The robot's suction blower sits on a plastic air duct, and the joint between them must not leak at 10 kPa. Work from the blower's inlet axis and the duct's flat top.

The duct's opening is 30 mm in diameter, the blower's is 26 mm. The blower's underside stands 1.5 mm above the duct and is flat out to a diameter of 58 mm. It is held by two screws only, which clamp its ears onto posts of the duct, both on one side: 30 mm left and right of the axis and 21 mm behind it. The blower runs at 30,000 rpm, and its hum should not pass into the duct. Filtered air, room temperature. Quantity: 60,000 a year.

The two screws both stand behind the axis, and even with the third that I ask for below, one front corner has none. So the gap will not be even, and a hard gasket would leak there. Soft closed-cell foam follows it; open cells would let air through at so light a squeeze.

The foam passes on little of the hum, but ears that stand hard on the duct's posts would carry it past the foam into the duct. So the blower needs soft feet, and I ask two others for them before blower and duct are ordered. Until both have changed their parts, that need is missed.

Of the blower's maker I ask for a third ear, or the foam would tip the blower up on its soft feet. It sits 21 mm in front of the axis and 30 mm to the robot's right, the side of the blower's outlet; on the other side a water hose is in the way. All three ears are 10 mm wide and hold a rubber grommet in a 6 mm hole, with a 1 mm flange above and below, a stiffness of about 80 N/mm, and a metal sleeve inside that stops the screw. The sleeve has a 9 mm collar under the screw's head, as the 5.5 mm head alone could slip through the hole.

Of the duct's designer I ask for posts 1 mm lower, which keeps the 1.5 mm gap for this gasket, and for a third post under the new ear. That post stands on the duct's side wall, where it must stay a full 7 mm round: this leaves over 2 mm of plastic between its 2.3 mm screw hole and the air.

I cut a ring 2 mm thick from sheet. The 1.5 mm gap squeezes it by a quarter, which leaves some closure where the gap opens. The bore is 30 mm, the same as the duct's, so no foam edge stands in the air stream.

The outside diameter is 46 mm. That gives an 8 mm wide sealing face, enough to glue to the duct, and it stays well inside the blower's 58 mm flat.

The ring has 955 mm² of foam. I choose a grade that takes at most 35 kPa for this squeeze, so it pushes the blower up with at most 33 N, which is 67 N/mm. Two of the soft feet lie in line with the axis and carry that push: the blower rises there by 33 / (2 × 80 + 67) = 0.15 mm. Toward the corner without an ear, the gap at the ring's edge opens by 0.25 mm, and half of the 0.5 mm squeeze is left.

The hum is at 30,000 / 60 = 500 Hz. On 3 × 80 + 67 = 307 N/mm, the 160 g blower has its own swing at 220 Hz, so 1 / ((500 / 220)² − 1) = 0.24 of its shaking reaches the duct. That last quarter stays: softer feet would pass on less, but would let the foam open the seal.

The part in CadQuery (millimetres):

```python
"""Fan gasket."""

import cadquery as cq

GASKET_T = 2
FAN_INLET = 30

result = (
    cq.Workplane("XY")
    .circle((FAN_INLET + 16) / 2)
    .circle(FAN_INLET / 2)
    .extrude(GASKET_T)
)
```
